Under the nose of a robot vacuum a small trailing roller swivels freely. Design the piece that holds the roller and turns with it. Heights are from the floor, on the swivel axis.

- Housing: a round room open below, radius 22 at its mouth (height 12) and 21.8 at its flat roof (33.5).
- Stem: a steel pin, 4 in diameter, from 26.5 to 56.5. It turns in the roof's hole and must be fixed in this piece.
- Roller: 22 in diameter and 14 wide, on a steel pin 2.5 x 20 which must not turn.
- Load: 9 N standing, plus knocks from sills.
- On a sill the nose has already ridden up, so the edge meets this piece about 10 above its floor line. It must climb, not stop.
- Hair and grit get in; nobody will oil it.
- 50,000 a year.

Acetal slides on the housing's roof without grease, which settles the material. The fork is injection moulded, with two side pins for the roller pin's holes.

The roller's axis trails by 9 mm. With its radius of 11 that reaches 20, still inside the room's 22. Only a collar of 6 mm diameter touches the roof, so friction acts at 3 mm or less against that trail, and the fork turns easily.

The stem is pressed 7 mm deep into a bore of 3.94, and the roller's pin into holes of 2.44.

The cheeks run down past the pin as skids, to 3.5 above the floor. Their front edge rises at about 23 degrees, so a sill's edge slides under them and lifts the fork. Below a height of about 5.4 mm the roller's rim stands out ahead of that edge, so the roller itself has the last 5.4 mm to climb, about half its radius. Under the standing 9 N that takes a push of about 15 N (9 x 9.45 / 5.63). The robot weighs 3.8 kg, so its driven wheels carry 28 N at most and need a grip of 0.54 for that. A dusty or damp floor may not give it, and then the robot stops: as drawn, the climb is not sure. The skids' low front corner, now 4 mm behind the swivel axis, must move forward to lie under it. Their edge then rises at about 27 degrees and stays ahead of the roller down to 3.5 mm, and the push falls to about 10 N (9 x 8.05 / 7.5), a grip of 0.35.

A cap with walls of about 2 mm covers the roller and nearly fills the room, which leaves hair little way in.

CAD program (build123d, mm):

```python
"""Caster fork. Its cheeks are skids that lift the roller onto a sill; a small collar takes the weight."""

from build123d import *

SIDES = (-1, 1)  # left, right
DRAFT = 0.6  # degrees, on every moulded wall
LEAD_IN = 0.4
UNDER = 12
CASTER_TRAIL = 9
CASTER_ROLLER_R = 11
CASTER_ROLLER_W = 14
DOME_R = 22
DOME_Z = 33.5
STEM_D = 4
STEM_FOOT = 26.5


def outline(points, r=0):
    """A polygon. A third number in a point, or r, rounds that corner."""
    face = Face(Wire.make_polygon([p[:2] for p in points]))
    for p in points:
        if radius := p[2] if len(p) > 2 else r:
            face = face.fillet_2d(radius, [face.vertices().sort_by_distance((*p[:2], 0))[0]])
    return face


def rect(x0, x1, y0, y1, r=0):
    (x0, x1), (y0, y1) = sorted((x0, x1)), sorted((y0, y1))
    return outline([(x0, y0), (x1, y0), (x1, y1), (x0, y1)], r)


def disc(d, at=(0, 0)):
    return Face(Wire.make_circle(d / 2, Plane((*at, 0))))


def prism(sketch, z0, z1):
    return Solid.extrude(Pos(Z=z0) * sketch, (0, 0, z1 - z0))


def drafted(sketch, z0, z1, taper=DRAFT):
    """The sketch at z0, extruded to z1 and narrowing on the way."""
    solid = prism(sketch, z0, z1)
    return solid.draft([f for f in solid.faces() if abs(f.normal_at().Z) < 0.5], Plane((0, 0, z0), z_dir=(0, 0, z1 - z0)), taper)


def along_y(sketch, y0, y1):
    """Extrudes a sketch in (x, z)."""
    return Plane.XZ * prism(sketch, -y0, -y1)


def lead_ins(places, d, z, way, size=LEAD_IN):
    """Chamfers the mouths of holes that run from z up (way 1) or down (way -1)."""
    return [Solid.make_cone(d / 2 + size, d / 2 - size / 4, 1.25 * size, Plane((*at, z), z_dir=(0, 0, way))) for at in places]


def rod(d, z0, z1):
    return prism(disc(d), z0, z1)


def turned(profile, start=0, angle=360):
    """Revolves a profile in (r, z) about z."""
    return Rot(Z=start) * Solid.revolve(Plane.XZ * outline(profile), angle, Axis.Z)


def cut(solids):
    add(solids, mode=Mode.SUBTRACT)


def within(first, second):
    return first.intersect(second).solids()[0]


CASTER_PIN_D, CASTER_PIN_L, FORK_RIM, SKID_Z = 2.5, 20, 17, 3.5


def caster_pin_hole(d):
    return along_y(disc(d, (CASTER_TRAIL, CASTER_ROLLER_R)), -CASTER_PIN_L / 2 - 1, CASTER_PIN_L / 2 + 1)


r, top, cheek, half = DOME_R - 0.8, DOME_Z - 0.8, CASTER_ROLLER_W / 2 + 0.3, 17.6
skid = outline([(-half, FORK_RIM), (0.2 - half, UNDER + 0.5, 2), (CASTER_TRAIL - 5, SKID_Z, 6), (CASTER_TRAIL + 3, SKID_Z, 3), (half - 0.2, UNDER, 3), (half, FORK_RIM)])
with BuildPart() as fork:
    add(turned([(r - 2, FORK_RIM), (r, FORK_RIM), (r - 0.3, top, 2), (3, top), (3, DOME_Z), (0, DOME_Z), (0, STEM_FOOT - 1.6), (4, STEM_FOOT - 1.6), (4.1, top - 2), (r - 2.3, top - 2)]))
    for s in SIDES:
        add(within(drafted(rect(-20, 20, s * cheek, s * (cheek + 2.7)), top - 1, FORK_RIM), rod(2 * r - 2, 0, top)))
        add(within(along_y(skid, -20, 20), drafted(rect(-20, 20, s * (cheek + 0.15), s * (cheek + 2.55)), FORK_RIM, 0)))
    cut([caster_pin_hole(CASTER_PIN_D - 0.06), rod(STEM_D - 0.06, STEM_FOOT, DOME_Z), *lead_ins([(0, 0)], STEM_D, DOME_Z, -1, 0.3)])

result = fork.part
```
